The base of a bench dissolution tester carries all its units above four feet and lets leaks out; 200 a year. With x = 0 at mid-width, y = 0 on the vessel row and z = 0 on its top, it takes a 910 × 200 bath (280 N of liquid) over M6 pins at x 0, ±362.5, y 60, each settable 2 mm; a lift (240 N, 30 N m) on M6 at x ±100, y 144/266, dowels 4 at x ±100, y 195, and 13 mm screw heads at x ±90, y 230; and a case on M4 at x ±235/±380, y 120.5. Also: chassis M4 x 245/393, y 145; pump M4 x −330/−286, y 144/208; heater M5 x −273/−163, y 262, guard M4 y 225.5; motor M5 x 153/189, y 124/212; earth stud 262, 228; rear panel M4 x 0/±290, y 290, z −15; feet x ±425, y −78/258; welded on, two rails 30 × 20 below at y 95/170 and a drain lug on top at x −356, y 280; outlets for hose leaks x ±432, y 133/210 and x −335/−128, y 250.

Many hole positions, one large flat face and 200 a year suit laser-cut sheet folded on a brake. I use 2 mm DC01 steel, powder coated after the foot bosses, rails and drain lug are welded on. The clinch nuts and the earth stud are pressed in before the coat, which would narrow their holes. Their threads and a 12 mm spot round the stud on the top face are masked, so that the stud and its washer bond to bare steel. Four edges fold down 30 mm: they stiffen the 912 × 400 mm tray and give the rear panel a face for its M4 clinch nuts. The corners close to 0.2 mm.

The bath pins pass 10 mm holes. An M6 stud then moves 2 mm each way, as asked, and a thick washer must bridge the hole. The lift's left dowel has a close round hole and places it. The right one has a 6 × 4.2 mm slot, so it only squares the lift and the 200 mm between dowels may vary. The laser holds only about 0.1 mm and the coat takes nearly as much off each side, so the round hole is cut at 3.8 mm and reamed to 4.03 mm after coating, and the slot is masked. Holes of 18 mm clear the 13 mm rod-screw heads.

Six slots, 36 × 4 mm, lie under the hose joints or within 60 mm of them, so the water runs out onto the bench and is seen.

The model, in FreeCAD:

```python
"""Base pan. Its top face is z = 0."""

import math
import FreeCAD as App
import Part
from FreeCAD import Vector


def grid(xs, ys):
    return [(x, y) for x in xs for y in ys]


def shifted(points, by):
    return [(x + by[0], y + by[1]) for x, y in points]


SIDES = (-1, 1)
CLEAR = {2: 2.4, 3: 3.4, 4: 4.5, 5: 5.5, 6: 6.6, 8: 9}  # ISO 273 clearance holes
CLINCH = {4: (5.4, 7.9), 5: (6.4, 8.7)}  # clinch nuts: hole, body
PIN_GRIP = 0.03
DOWEL_D = 4
DOWEL_SLIP = DOWEL_D + PIN_GRIP
FRAME_T = 2
SEAM = 0.2  # gap at a folded corner
PITCH = 145
STATIONS = [(k - 2.5) * PITCH for k in range(6)]
BASE_W, BASE_FRONT, BASE_H, BASE_Z = 912, -110, 30, 40
REAR = 290
BASE_TOP = BASE_Z + BASE_H
BATH_PINS = grid((STATIONS[0], 0, STATIONS[-1]), [60])  # set once to centre the vessels, they bring the bath back to the same place
BATH_PIN_M = 6
BATH_PIN_SET = 2
CASE_FRONT = 112
CASE_SCREWS = [(x, CASE_FRONT + 8.5) for x in (-380, -235, 235, 380)]
PAN_DRAINS = grid((-432, 432), (133, 210)) + grid((-335, -128), [250])  # slots under or near the hose joints
PANEL_BASE_SCREWS = [(x, BASE_Z + BASE_H / 2) for x in (-290, 0, 290)]
VENT_W, VENT_L = 4, 36
FOOT_PLATE_SCREWS = grid((-100, 100), (144, 266))
FOOT_DOWELS = grid((-100, 100), [195])
FOOT_DOWEL_SLOT = (DOWEL_D + 2, DOWEL_D + 0.2)  # length and width: the left dowel places the lift, the right one only squares it, in a slot of the pan
ROD_Y = 230
RODS = [(s * 90, ROD_Y) for s in SIDES]
LEAD = (0, 168)  # axis of the Tr16 x 4 screw
CHAIN_PITCH = 6.35
CHAIN_LINKS = 70
SPROCKET_TEETH = 16
CHAIN_RUN = (CHAIN_LINKS - SPROCKET_TEETH) // 2  # pitches between the sprockets
LIFT_MOTOR = (CHAIN_RUN * CHAIN_PITCH, LEAD[1])
LIFT_BRACKET = dict(span=58, foot=22)
BRACKET_SLOT_PITCH = 36
BRACKET_SLOT_IN = 7
PUMP = (-356, 176)
PUMP_SCREWS = shifted(grid((26, 70), (-32, 32)), PUMP)
HEATER = (-218, 262)
HEATER_FEET = 110
HEATER_SCREWS = [(HEATER[0] + s * HEATER_FEET / 2, HEATER[1]) for s in SIDES]
GUARD_Y = (234, 288)
GUARD_SCREWS = [(x, GUARD_Y[0] - 8.5) for x, _ in HEATER_SCREWS]
EARTH_STUD = (262, 228)
CHASSIS_Y = 134
CHASSIS_SCREWS = [(x, CHASSIS_Y + 11) for x in (245, 393)]
DOWN = Vector(0, 0, -1)
FORE = Vector(0, -1, 0)
AFT = Vector(0, 1, 0)


def on_top(points, z):
    return [Vector(x, y, z) for x, y in points]


def drill(places, d, depth, way=DOWN):
    """Cylinders that run from each place along way."""
    return [Part.makeCylinder(d / 2, depth, place, way) for place in places]


def slot(place, length, width, depth, turn=0):
    """A round-ended slot that runs down from place, its length along x before the turn."""
    r = width / 2
    c = length / 2 - r
    outline = Part.Wire([
        Part.LineSegment(Vector(-c, -r, 0), Vector(c, -r, 0)).toShape(),
        Part.Arc(Vector(c, -r, 0), Vector(c + r, 0, 0), Vector(c, r, 0)).toShape(),
        Part.LineSegment(Vector(c, r, 0), Vector(-c, r, 0)).toShape(),
        Part.Arc(Vector(-c, r, 0), Vector(-c - r, 0, 0), Vector(-c, -r, 0)).toShape(),
    ])
    solid = Part.Face(outline).extrude(Vector(0, 0, depth))
    solid.rotate(Vector(0, 0, 0), Vector(0, 0, 1), turn)
    solid.translate(place + DOWN * depth)
    return solid


def flange(start, end, out, fold, t, leg, wider=0.0):
    """A square bend and its leg on the sheet's edge from start to end, which lies on the face that it folds toward. wider: the leg runs on past both ends of the bend."""
    r = t
    centre, along, way = start + fold * r, (end - start).normalize(), fold * leg
    rays = [out * math.sin(a) - fold * math.cos(a) for a in (0, math.pi / 4, math.pi / 2)]
    inner, outer = [[centre + ray * size for ray in rays] for size in (r, r + t)]
    bend = Part.Face(Part.Wire([
        Part.Arc(*inner).toShape(),
        Part.LineSegment(inner[2], outer[2]).toShape(),
        Part.Arc(*outer[::-1]).toShape(),
        Part.LineSegment(outer[0], inner[0]).toShape(),
    ]))
    corners = [p - along * wider for p in (inner[2], outer[2], outer[2] + way, inner[2] + way)]
    flat = Part.Face(Part.makePolygon(corners + corners[:1]))
    return [bend.extrude(end - start), flat.extrude(end - start + along * (2 * wider))]


def bracket_slots(span, foot):
    return grid((-BRACKET_SLOT_PITCH / 2, BRACKET_SLOT_PITCH / 2), [s * (span / 2 + foot - BRACKET_SLOT_IN) for s in SIDES])


LIFT_BRACKET_SCREWS = shifted(bracket_slots(**LIFT_BRACKET), LIFT_MOTOR)

t = FRAME_T
x, y0, y1, leg = BASE_W / 2 - 2 * t, BASE_FRONT + 2 * t, REAR - 2 * t, BASE_H - 2 * t

pan = Part.makeBox(2 * x, y1 - y0, t, Vector(-x, y0, -t))
flanges = []
for y, out in ((y0, FORE), (y1, AFT)):
    flanges += flange(Vector(-x, y, -t), Vector(x, y, -t), out, DOWN, t, leg, wider=2 * t)
for s in SIDES:
    flanges += flange(Vector(s * x, y0, -t), Vector(s * x, y1, -t), Vector(s, 0, 0), DOWN, t, leg, wider=t - SEAM)
pan = pan.multiFuse(flanges).removeSplitter()

holes = []
for m, points in {4: CASE_SCREWS + CHASSIS_SCREWS, 5: HEATER_SCREWS, 6: FOOT_PLATE_SCREWS}.items():
    holes += drill(on_top(points, 0), CLEAR[m], t)
for m, points in {4: PUMP_SCREWS + GUARD_SCREWS, 5: LIFT_BRACKET_SCREWS}.items():
    holes += drill(on_top(points, 0), CLINCH[m][0], t)
holes += drill(on_top([EARTH_STUD], 0), 4, t)
holes += drill(on_top(RODS, 0), 18, t)  # room for the rod screws' heads
holes += drill(on_top(FOOT_DOWELS[:1], 0), DOWEL_SLIP, t)
holes += drill(on_top(BATH_PINS, 0), BATH_PIN_M + 2 * BATH_PIN_SET, t)
holes += [slot(place, VENT_L, VENT_W, t, turn=90) for place in on_top(PAN_DRAINS, 0)]
holes += [slot(place, *FOOT_DOWEL_SLOT, t) for place in on_top(FOOT_DOWELS[1:], 0)]
holes += drill([Vector(px, REAR, pz - BASE_TOP) for px, pz in PANEL_BASE_SCREWS], CLINCH[4][0], t, FORE)

result = pan.cut(holes)
Part.show(result)
```
